On a reconnaissance robot, a swinging probe draws in air. Its pivot must carry the probe, turn it and lead the sample into the housing.

Positions run inward from the probe's mid-plane.

- Probe arm: 14 mm thick, with a 12 mm bore, bonded and held by a set screw. Its air passage meets the pivot at 0. The outer face has a recess of 18.4 mm, 2 mm deep. Nothing may stand out of it, because a belt runs 6 mm away.
- Two flanged plain bushes, 12 mm bore, at 8 to 15 mm and 30 to 37 mm, flanges included. Water must not pass the first.
- A clutch hub drives through a 3 x 3 x 8 mm key centred at 22.5 mm.
- A circlip behind the second bush keeps the pivot in.
- A hose barb with M5 thread at the inner end, at 45 mm.
- Load: 5 Nm. Air: 1 l/min.
- Chemical vapours and washing. 40 a year.

Air and torque share one axis, so the shaft is hollow. A 4 mm bore runs from the M5 thread at the inner end to just past the probe's plane, where a 4 mm cross hole lets the sample in. At 1 l/min the air moves at about 1.3 m/s. The outer end stays closed.

Stainless steel 303 resists washing and turns well. The body is 11.96 mm in diameter. An 18 mm head, 2 mm thick, lies flush in the arm's recess.

An O-ring groove, 9.6 mm at its floor, sits at 11 mm, inside the first bush. It is the weakest section between arm and key: 5 Nm there gives 16 × 5,000 × 9.6 / (π × (9.6⁴ − 4⁴)) = 30 MPa.

The keyseat leaves 2.2 mm of metal over the bore. A shallow flat takes the set screw, and the circlip's groove starts just behind the second bush.

CAD program (build123d, mm):

```python
"""Probe shaft. Hollow: the sample comes in by the cross hole and leaves by the barb. z = 0 is the mid-plane of the probe, and z points outward: positions counted inward are negative here."""

from build123d import *

SLIP = 0.04  # taken off a shaft that slides into its bore
PROBE_Y = -117
PROBE_HALF = 7
GEAR_CASE_Y = -109
GEAR_LID_Y = -86
GEAR_LID_T = 6
PROBE_SHAFT_END_Y = GEAR_LID_Y + GEAR_LID_T + 8
SLIP_HUB_Y = GEAR_LID_Y - 1.2
SLIP_HUB_L = 14.6
COARSE = {3: 0.5, 4: 0.7, 5: 0.8, 6: 1.0}
UP = (0, 0, 1)
LEFT = (0, 1, 0)
FROM_TOP = (Align.CENTER, Align.CENTER, Align.MAX)
FLIP = Rot(180, 0, 0)


def forward(x, y, z):
    return Pos(x, y, z) * Rot(0, 90, 0)


def below(z, points):
    return [Pos(x, y, z) * FLIP for x, y in points]


def bore(places, d, depth):
    """Holes from each place down its z."""
    with Locations(*places):
        Cylinder(d / 2, depth, align=FROM_TOP, mode=Mode.SUBTRACT)


def tapped(places, d, depth, pitch=None):
    """Blind threads, with the tap drill's run-out below them."""
    pitch = pitch or COARSE[d]
    bore(places, d, depth)
    bore(places, d - pitch, depth + 2 * pitch)


def block(x0, x1, y0, y1, z0, z1, mode=Mode.ADD):
    with Locations(((x0 + x1) / 2, (y0 + y1) / 2, (z0 + z1) / 2)):
        Box(abs(x1 - x0), abs(y1 - y0), abs(z1 - z0), mode=mode)


def half_section(*corners):
    """The half section of a round piece from (diameter, z); a third number chamfers that corner."""
    points = [Vector(d / 2, z) for d, z, *_ in corners]
    cut = []
    for k, (_, _, *size) in enumerate(corners):
        ends = (points[k - 1], points[(k + 1) % len(points)])
        cut += [points[k] + (end - points[k]).normalized() * size[0] for end in ends] if size else [points[k]]
    with BuildSketch(Plane.XZ) as section:
        Polygon(*cut, align=None)
    return section.sketch


def key_shape(width, length, floor, z):
    """The outline of a round-ended key on a shaft along z, to be extruded toward +y."""
    with BuildSketch(Plane(origin=(0, floor, z), x_dir=UP, z_dir=LEFT)) as shape:
        SlotOverall(length, width)
    return shape.sketch


PROBE_KEY = (3, 8, 4.2, PROBE_Y - SLIP_HUB_Y + SLIP_HUB_L / 2)


def keyseat(key, origin=0, side=1, turn=0):
    width, length, floor, middle = key
    extrude(Rot(0, 0, turn) * key_shape(width, length, floor, side * middle - origin), amount=10, mode=Mode.SUBTRACT)


shaft, clip, end, seal = 12 - SLIP, PROBE_Y - GEAR_LID_Y - GEAR_LID_T, PROBE_Y - PROBE_SHAFT_END_Y, PROBE_Y - GEAR_CASE_Y - 3
with BuildPart() as piece:
    revolve(half_section((0, end), (shaft, end, 0.5), (shaft, clip - 1.2), (11.5, clip - 1.2), (11.5, clip - 0.1), (shaft, clip - 0.1),
                         (shaft, seal - 1), (9.6, seal - 1), (9.6, seal + 1), (shaft, seal + 1), (shaft, PROBE_HALF - 2), (18, PROBE_HALF - 2), (18, PROBE_HALF, 0.5), (0, PROBE_HALF)), Axis.Z)
    tapped(below(end, [(0, 0)]), 5, 7)
    bore(below(end, [(0, 0)]), 4, 3 - end)
    bore([forward(6, 0, 0)], 4, 6)
    block(-7, -5.5, -6, 6, -4, 4, Mode.SUBTRACT)  # flat for the probe arm's set screw
    keyseat(PROBE_KEY)

result = piece.part
```
